Carries a robot's electronics, 3.3 kg with 5 g shocks; 100 a year.
- Datum: hull centre. Supports, M5: (114, ±108), (296, ±231).
- M4 screws from above, at these offsets from each unit's middle:
  - drivers (148, ±176), (192, ±176): y ±55
  - computer (298, 0): x ±40, y ±87
  - converter (330, 168): y ±48
  - safety relay (248, 176), bus block (240, -176): y ±55
  - fuse (278, -165), chopper (291.5, 165): y ±42
  - contactor (324, -144), precharge relay (324, -190), tap fuses (324, -108): x ±26
  - diodes (154, -77): y ±26
  - inertial unit (205, -77): y ±25
- Circuit board (184, 36): M3 posts at x ±47, y ±71 and halfway along each side.
- Room: x 96 to 362, y ±246; motors 10 mm below, and a fan 6 mm below at x 337 to 362, y -131 to -39. A battery strap's foot fills x up to 124, y ±28.

Everything is screwed down from above, and motors lie 10 mm below and a fan only 6 mm, so the threads must sit in the tray and hardly stand out. A flat plate does that; folded edges would eat into the room at the sides.

It is 3.04 mm aluminium 5052, laser cut to 260 × 480 mm, which leaves about 6 mm to the parts at each side. Aluminium also spreads the drivers' heat. A notch 64 mm wide and 29 mm deep passes the strap's foot with at least 3 mm to spare.

The units take 32 self-clinching M4 nuts in 5.4 mm holes. Their bodies stand 2 mm below the plate, so 8 mm remain to the motors, and 4 mm to the fan, which lies under one nut of the computer and one of the tap fuses. The board's eight posts screw straight into M3 threads; 3 mm of metal gives six turns. Four 5.5 mm holes fit the supports.

The plate isn't painted, so that the units' feet bear on metal of even thickness.

The model, in FreeCAD:

```python
"""Tray."""

import math

import FreeCAD as App
import Part
from FreeCAD import Vector

THICK = 3.04
CLEAR = {3: 3.4, 4: 4.5, 5: 5.5, 6: 6.6, 8: 9}
CLINCH = {4: (5.4, 7.9, 2), 5: (6.4, 8.7, 2), 6: (8.7, 11, 4)}  # self-clinching nuts: shank, body, height
BULKHEAD_X, BULKHEAD_LIP, LIP_SCREW = 96, 28, 18
TRAY_X = 228
TRAY = (260, 480)
LEDGE_X = 296
LEDGE_SCREW = 231
STRAP_W = 56
SIGNS = (-1, 1)
QUARTERS = [(sx, sy) for sy in SIGNS for sx in SIGNS]


def corners(x, y):
    return [(sx * x, sy * y) for sx, sy in QUARTERS]


TRAY_SCREWS = [(x, s * y) for x, y in ((BULKHEAD_X + LIP_SCREW, 108), (LEDGE_X, LEDGE_SCREW)) for s in SIGNS]
DRIVERS_AT, DRIVER_EARS = [(170 + x, y) for x, y in corners(22, 176)], [(0, -55), (0, 55)]
COMPUTER_AT, COMPUTER_EARS = (298, 0), corners(40, 87)
CONVERTER_AT, CONVERTER_EARS = (330, 168), [(0, -48), (0, 48)]
SAFETY_AT, SAFETY_EARS = (248, 176), [(0, -55), (0, 55)]
CONTACTOR_AT, PRECHARGE_AT, CONTACTOR_EARS = (324, -144), (324, -190), [(-26, 0), (26, 0)]
TAPS_AT, CHOPPER_AT = (324, -108), (291.5, 165)
DIODES_AT, DIODES_EARS = (154, -77), [(0, -26), (0, 26)]
FUSE_AT, FUSE_EARS = (278, -165), [(0, -42), (0, 42)]
BUS_AT, BUS_EARS = (240, -176), [(0, -55), (0, 55)]
IMU_AT, IMU_EARS = (205, -77), [(0, -25), (0, 25)]
POWER_BOARD_AT = (184, 36)
POWER_BOARD_HOLES = corners(47, 71) + [(0, 71), (0, -71), (47, 0), (-47, 0)]
UNITS = [*[(p, DRIVER_EARS) for p in DRIVERS_AT], (COMPUTER_AT, COMPUTER_EARS), (CONVERTER_AT, CONVERTER_EARS), (SAFETY_AT, SAFETY_EARS), (CONTACTOR_AT, CONTACTOR_EARS), (PRECHARGE_AT, CONTACTOR_EARS),
         (DIODES_AT, DIODES_EARS), (FUSE_AT, FUSE_EARS), (BUS_AT, BUS_EARS), (IMU_AT, IMU_EARS), (TAPS_AT, CONTACTOR_EARS), (CHOPPER_AT, FUSE_EARS)]
UNIT_SCREWS = [(x + u, y + v) for (x, y), ears in UNITS for u, v in ears]
BOARD_POSTS = [(POWER_BOARD_AT[0] + u, POWER_BOARD_AT[1] + v) for u, v in POWER_BOARD_HOLES]


def holes(points, d, depth):
    return [Part.makeCylinder(d / 2, depth, Vector(x, y, 0)) for x, y in points]


def rounded(outline):
    """A polygon whose square corners (x, y, r) are rounded."""
    points = [Vector(x, y, 0) for x, y, r in outline]
    arcs = []
    for i, (x, y, r) in enumerate(outline):
        p = points[i]
        u = (points[i - 1] - p).normalize()
        v = (points[(i + 1) % len(points)] - p).normalize()
        middle = p + (u + v) * (r * (1 - math.sqrt(0.5)))
        arcs.append((p + u * r, middle, p + v * r))
    edges = []
    for i, (start, middle, end) in enumerate(arcs):
        edges.append(Part.Arc(start, middle, end).toShape())
        edges.append(Part.LineSegment(end, arcs[(i + 1) % len(arcs)][0]).toShape())
    return Part.Face(Part.Wire(edges))


near, far, y = TRAY_X - TRAY[0] / 2, TRAY_X + TRAY[0] / 2, TRAY[1] / 2
half = [(far, y, 10), (near, y, 10), (near, STRAP_W / 2 + 4, 3), (BULKHEAD_X + BULKHEAD_LIP + 3, STRAP_W / 2 + 4, 3)]
tray = rounded(half + [(u, -v, r) for u, v, r in half[::-1]]).extrude(Vector(0, 0, THICK))
tray = tray.cut(
    holes(TRAY_SCREWS, CLEAR[5], THICK)
    + holes(UNIT_SCREWS, CLINCH[4][0], THICK)
    + holes(BOARD_POSTS, 3, THICK)
)

result = tray
Part.show(result)
```
